Two 6.7 kg battery packs drop into this part at a drone's tail and are pulled out by hand many times a day. Measure from the lower edge of the frame's rear face, which leans 1 degree. The packs centre 121 mm behind it at y = ±74. Their 190 x 140 mm heads rest at height 62; below, each body is 132 mm wide and runs from 64 to 212 mm behind the face. A catch on each pack's rear springs under an edge 3.8 mm below the head.

Sockets sit 45 mm back at y = ±74, with bodies 15 mm long and 31 mm wide that pass down through the part, and screws 26 mm either side. The frame offers M5 threads at y = ±92, heights 10 and 44, and y = ±18, height 44, and 25 mm cable holes at y = ±74, height 28. Peak lift, with an empty tank, is 3.6 g. It works in spray and dust; 4,000 a year.

At 3.6 g the packs weigh 470 N and hang about 134 mm behind the frame, so the tray must pass on some 63 N m. Bearing on the frame's lower edge, the four upper screws 44 mm above it take about 360 N each, which is light for M5. The front wall is 5 mm thick at the top and about 4.5 mm at these screws, to spread it.

Glass-filled nylon makes guides, deck and wall in one moulding. The deck is 3.5 mm thick, so the packs' catches spring under it. Each opening leaves 0.7 mm round the pack, and ribs that reach 56 mm down keep the pack upright on all four sides. Three fins above the deck lead the heads in.

The side walls are 2.3 mm with 1.3 mm inside radii. The tray is open below, so water and dirt fall through. A slide forms the leaning face against the frame, and its holes are drilled in a jig.

CAD program (CadQuery, mm):

```python
"""Battery tray. x is forward, y left, z up; the lower edge of the frame's rear face lies at x = -115, z = 498."""

import math
import cadquery as cq

Z = cq.Vector(0, 0, 1)
DRAFT = 1
COVE = 1.3  # inside corners: a little over half the side wall
CLEAR = {3: 3.4, 4: 4.5, 5: 5.5, 6: 6.6, 8: 9}  # ISO 273 medium
PILOT = 2.8  # for 3.5 thread-forming screws
CORNERS = [(1, 1), (-1, 1), (-1, -1), (1, -1)]
FRAME_X = 115
FRAME_Z = 498
TRAY_PLAN, TRAY_Z = [(-110, 100), (-164, 152, 20), (-338, 152, 26)], (472, 560)
TRAY_SCREWS = [(s * y, z) for s in (1, -1) for y, z in ((92, 508), (92, 542), (18, 542))]
PACK_X = -236
PACK_Y = 74
SOCKET_X = -160
SOCKET_Y = 26
PACK_PLAY = 0.7
TRAY_DECK = 3.5
PACK_PORT_Z = 526
PACK_PORT_D = 25


def sin(angle):
    return math.sin(math.radians(angle))


def cos(angle):
    return math.cos(math.radians(angle))


def tan(angle):
    return math.tan(math.radians(angle))


def level(z, x=0, y=0):
    """The workplane (x, y) at a height."""
    return cq.Workplane("XY", origin=(x, y, z))


def beside(y):
    """The workplane (x, z) at a distance from the middle."""
    return cq.Workplane("XZ", origin=(0, y, 0))


def outline(points, plane):
    """A closed wire through corners (u, v) or (u, v, radius)."""
    spots = [cq.Vector(*p[:2]) for p in points]
    wire = plane
    for k, (spot, point) in enumerate(zip(spots, points)):
        radius = point[2] if len(point) > 2 else 0
        start = spot
        if radius > 0:
            back = (spots[k - 1] - spot).normalized()
            on = (spots[(k + 1) % len(spots)] - spot).normalized()
            half = back.getAngle(on) / 2
            start = spot + back * (radius / math.tan(half))
            middle = spot + (back + on).normalized() * (radius / math.sin(half) - radius)
            end = spot + on * (radius / math.tan(half))
        wire = wire.lineTo(start.x, start.y) if k else wire.moveTo(start.x, start.y)
        if radius > 0:
            wire = wire.threePointArc((middle.x, middle.y), (end.x, end.y))
    return wire.close()


def inset(points, by):
    """The corners of an outline that lies so far inside another."""
    spots = [cq.Vector(*p[:2]) for p in points]
    turn = math.copysign(1, sum(a.cross(b).z for a, b in zip(spots, spots[1:] + spots[:1])))
    moved = []
    for k, (spot, point) in enumerate(zip(spots, points)):
        a, b = (spot - spots[k - 1]).normalized(), (spots[(k + 1) % len(spots)] - spot).normalized()
        to = spot + Z.cross(a + b) * (turn * by / (1 + a.dot(b)))
        radius = max(point[2] - by * math.copysign(1, turn * a.cross(b).z), 0) if len(point) > 2 and point[2] else 0
        moved.append((to.x, to.y, radius))
    return moved


def oblong(u0, u1, v0, v1, radius=0):
    return [(u0, v0, radius), (u1, v0, radius), (u1, v1, radius), (u0, v1, radius)]


def centred(length, width, radius=0):
    return oblong(-length / 2, length / 2, -width / 2, width / 2, radius)


def about_u(half):
    """A half outline, completed by its image in the first axis."""
    return [*half, *((p[0], -p[1], *p[2:]) for p in half[::-1])]


def slice_off(body, at, way):
    """Takes away all that lies beyond a plane."""
    beyond = cq.Workplane(cq.Plane(at, xDir=(0, 1, 0), normal=way)).rect(1000, 1000).extrude(500)
    return body.cut(beyond)


def inside_corners(body):
    """The edges in which two faces of a body meet in an inside corner."""
    solid = body.solids().val()
    corners = []
    for edge in solid.Edges():
        faces = edge.ancestors(solid, "Face").Faces()
        if len(faces) != 2:
            continue
        middle = edge.positionAt(0.5)
        a, b = [face.normalAt(middle) for face in faces]
        if a.getAngle(b) > math.radians(20) and solid.isInside(middle + (a - b) * 0.05):
            corners.append(edge)
    return corners


REARWARD = cq.Vector(-cos(DRAFT), 0, sin(DRAFT))


def on_end_wall(sx, y, z):
    """A point of the frame's front or rear face."""
    return cq.Vector(sx * (FRAME_X - (z - FRAME_Z) * tan(DRAFT)), y, z)


TRAY_WALL, TRAY_FRONT, TRAY_KNEE, TRAY_RISE = 2.3, 5, -205, 9
PACK_BODY, SOCKET_BODY = oblong(-91, 57, -66, 66, 22), centred(15, 31, 3)
PACK_WAY = inset(PACK_BODY, -PACK_PLAY)
GUIDE_H = 56
PACK_GUIDES = [  # a web between the packs, and ribs that guide each on all four sides
    oblong(-350, -150, -1.4, 1.4),
    *(oblong(x - 1.2, x + 1.2, -160, 160) for x in (-292, -214)),
    *(oblong(-350, -100, s * PACK_Y + v * 38 - 1.2, s * PACK_Y + v * 38 + 1.2) for s, v in CORNERS)]
SOCKET_SCREWS = [(SOCKET_X, s * PACK_Y + v * SOCKET_Y) for s in (1, -1) for v in (1, -1)]

plan, (z0, z1) = about_u(TRAY_PLAN), TRAY_Z
tray = outline(plan, level(z0)).extrude(z1 - z0, taper=DRAFT)
tray = slice_off(tray, on_end_wall(-1, 0, z1), REARWARD * -1)

hollow = outline(inset(plan, TRAY_WALL), level(z0)).extrude(z1 - z0 - TRAY_DECK, taper=DRAFT)
hollow = slice_off(hollow, on_end_wall(-1, 0, z1) + REARWARD * TRAY_FRONT, cq.Vector(cos(0.6), 0, sin(0.6)))
for rib in PACK_GUIDES:
    hollow = hollow.cut(outline(rib, level(z1)).extrude(-GUIDE_H, taper=0.6))
tray = tray.cut(hollow)

coves = [e for e in inside_corners(tray) if abs(e.Center().z - z1 + GUIDE_H) > 0.1]
tray = tray.newObject(coves).fillet(COVE)
tray = slice_off(tray, cq.Vector(TRAY_KNEE, 0, z0), cq.Vector(-sin(TRAY_RISE), 0, -cos(TRAY_RISE)))

for y in (-147.5, 0, 147.5):  # guides for the packs' heads
    side = [(-312, z1), (-310, z1 + 36, 5), (-270, z1 + 50, 8), (-256, z1)]
    guide = outline(oblong(-320, -230, y - 2.2, y + 2.2), level(z1)).extrude(50, taper=DRAFT)
    tray = tray.union(guide.intersect(outline(side, beside(y - 5)).extrude(-10)))
tray = (
    tray.faces("+Z")
    .filter(lambda f: abs(f.Center().z - z1) < 0.01)
    .edges(cq.selectors.BoxSelector((-313, -150, z1 - 1), (-255, 150, z1 + 1)))
    .fillet(COVE / 2)
)

for s in (1, -1):
    for way in (TRAY_DECK, -GUIDE_H):
        tray = tray.cut(outline(PACK_WAY, level(z1 - TRAY_DECK, PACK_X, s * PACK_Y)).extrude(way, taper=-0.6))
    tray = tray.cut(outline(inset(PACK_WAY, -1), level(z1, PACK_X, s * PACK_Y)).extrude(-1.5, taper=40))
    tray = tray.cut(outline(inset(SOCKET_BODY, -0.5), level(z1, SOCKET_X, s * PACK_Y)).extrude(-TRAY_DECK, taper=DRAFT))

tray = tray.union(level(z1 - 3).pushPoints(SOCKET_SCREWS).circle(7.5 / 2).extrude(-8, taper=DRAFT))
tray = tray.cut(level(z1).pushPoints(SOCKET_SCREWS).circle(PILOT / 2).extrude(-11))

# screw holes and cable ports, square to the front face
front = cq.Plane(on_end_wall(-1, 0, FRAME_Z), xDir=(0, 1, 0), normal=REARWARD * -1)
screws = [(y, (z - FRAME_Z) / cos(DRAFT)) for y, z in TRAY_SCREWS]
ports = [(s * PACK_Y, (PACK_PORT_Z - FRAME_Z) / cos(DRAFT)) for s in (1, -1)]
tray = tray.cut(cq.Workplane(front).pushPoints(screws).circle(CLEAR[5] / 2).extrude(5, both=True))
tray = tray.cut(cq.Workplane(front).pushPoints(ports).circle(PACK_PORT_D / 2).extrude(5, both=True))

result = tray
```
